- One of two facing leaves that grip a meter's blade, and also a bypass blade that carries the current while the meter is out. 125 A.
- Datum: x from the meter blade's mid-plane, y along its width from the clamping screw, heights from the supply strap's top.
- Partner leaf: 3 mm thick, mirrored about x = 0, its foot on the strap toward +x. This leaf stands on that foot. One M6 screw at x = 17.5 clamps both.
- Empty, the leaves must stay 2 mm apart.
- Meter blade: 19 x 2.4 mm, centred at y = 4, from above, tip at height 58.
- Bypass blade: 3 mm thick, 20 wide. It turns about an axis along x at height 58, y = -34, and reaches 25.5 mm from that axis. Turned away, it extends 10 mm from the axis toward the jaw.
- A steel clip, 20 mm high, squeezes both leaves from height 52.5 and must catch in them.
- Ceiling at 87. 8,000 a year.

The bypass blade stops 8.5 mm short of the jaw's middle, so a leaf as wide as the meter's blade would meet it by only 1 mm. Ears widen this leaf from 19 to 32 mm at the axis's height. The overlap becomes 7.5 mm, and the blade turned away still clears the ear by 8 mm.

The leaf is 3 mm copper ETP, pierced and formed in a progressive die, then tinned. It is an L: the foot has a 6.6 mm hole, and the upright ends in an outward flare that leads the meter in.

A 3 mm blade moves each leaf 0.5 mm, about 52 mm above the foot. The bending stress is 3 x 117,000 x 0.5 x 3 / (2 x 52²) = 97 MPa, which suits cold-worked copper.

A 5 mm peg, pushed 1 mm out of the inner face, meets the partner's and keeps the empty jaw open. A 3 x 21 mm window holds the clip.

The part in CadQuery (millimetres):

```python
"""Bypass jaw. The supply strap's top, the brief's height 0, lies at z = 56."""

import math

import cadquery as cq

M6_CLEAR = 6.6
PEG = 5
JAW_X = 36.5
JAW_L = 19
JAW_GAP = 2
BUS_H = 53
STRAP_T = 3
ROTOR_H = 114
POST_T = 3
POST_BOLT_X = 54
POST_EARS = (32, 16)
FLARE_H = 136
FLARE = (3, 5.5)
POST_TOE, POST_FOOT_H = POST_BOLT_X - JAW_X + 10, BUS_H + STRAP_T + POST_T
POST_CLIP_W = 20
POST_CLIP_H = 108.5
POST_PEG_H = 98

leaf = (JAW_GAP + POST_T) / 2
back, front = leaf - POST_T / 2, leaf + POST_T / 2
foot_top = POST_FOOT_H + POST_T

# The flare leans away from the vertical by this angle
lean = math.atan2(*FLARE)
mitre = POST_T / 2 * math.tan(lean / 2)
tip_x, tip_z = leaf + FLARE[0], FLARE_H + FLARE[1]
dx, dz = POST_T / 2 * math.cos(lean), POST_T / 2 * math.sin(lean)

# Bent sheet: foot, leaf and flare
half = (
    cq.Workplane("XZ")
    .polyline([
        (POST_TOE, POST_FOOT_H),
        (back, POST_FOOT_H),
        (back, FLARE_H + mitre),
        (tip_x - dx, tip_z + dz),
        (tip_x + dx, tip_z - dz),
        (front, FLARE_H - mitre),
        (front, foot_top),
        (POST_TOE, foot_top),
    ])
    .close()
    .extrude(JAW_L / 2, both=True)
)
for x, z, r in [
    (front, foot_top, POST_T),
    (back, POST_FOOT_H, 2 * POST_T),
    (front, FLARE_H - mitre, POST_T),
    (back, FLARE_H + mitre, 2 * POST_T),
]:
    half = half.edges(cq.selectors.NearestToPointSelector((x, 0, z))).fillet(r)

ears = (
    cq.Workplane("YZ", origin=(back, 0, ROTOR_H))
    .rect(*POST_EARS)
    .extrude(POST_T)
    .edges("|X")
    .fillet(2)
)
window = (
    cq.Workplane("YZ", origin=(0, 0, POST_CLIP_H + POST_CLIP_W / 2))
    .rect(3, POST_CLIP_W + 1)
    .extrude(2 * leaf)
    .edges("|X")
    .fillet(0.5)
)
half = half.union(ears).cut(window)  # the spring catches in this

# Peg pushed part of the way through the sheet
peg = cq.Workplane("YZ", origin=(back, 0, POST_PEG_H)).circle(PEG / 2).extrude(-JAW_GAP / 2)
dent = cq.Workplane("YZ", origin=(front, 0, POST_PEG_H)).circle(PEG / 2).extrude(-JAW_GAP / 2)
half = half.union(peg).cut(dent)  # keeps the empty jaw ajar

bolt = (
    cq.Workplane("XY", origin=(POST_BOLT_X - JAW_X, 0, POST_FOOT_H))
    .circle(M6_CLEAR / 2)
    .extrude(POST_T)
)

result = half.cut(bolt)
```
